Each end of a two-cell battery pack has live metal strips welded across it, and the shrink sleeve round the pack stays open there. Cover the strips' heads so that neither a tool nor the sleeve's edge can reach them. The two cans are 18.6 mm in diameter with axes 18.85 mm apart. The strips are 0.2 mm thick and reach 4 mm above and below the axes and 13.5 mm to either side of the pack's middle. Their 4 mm wide tails run down the end face and start to bend outward 9.2 mm below the axes. Both ends take the same piece, which makes 100,000 a year.

The cover must overlap the strips' heads yet stay inside the outline of the cans, or the shrinking sleeve would fold its edges. A piece 36 x 16 mm does this. It reaches 4 mm past the heads above and below, and about 4.5 mm at the sides. Corners of 7 mm radius keep it within the round cans.

Its lower edge lies 8 mm below the axes, 1.2 mm above the point where the tails start to bend, so it sticks down flat.

The material is self-adhesive fish paper, 0.25 mm thick: it insulates, resists the strips' cut edges and adds little length. It is cut on a steel-rule die, and being symmetrical it can't be put on the wrong way round.

The model, in CadQuery:

```python
"""End insulator."""

import cadquery as cq

FILM_T = 0.25
FILM_R = 1
CAP_L = 36
CAP_W = 16
length = CAP_W
width = CAP_L
corner = CAP_W / 2 - FILM_R
thickness = FILM_T

result = (
    cq.Workplane("XY")
    .rect(length, width)
    .extrude(thickness)
    .edges("|Z")
    .fillet(corner)
)
```
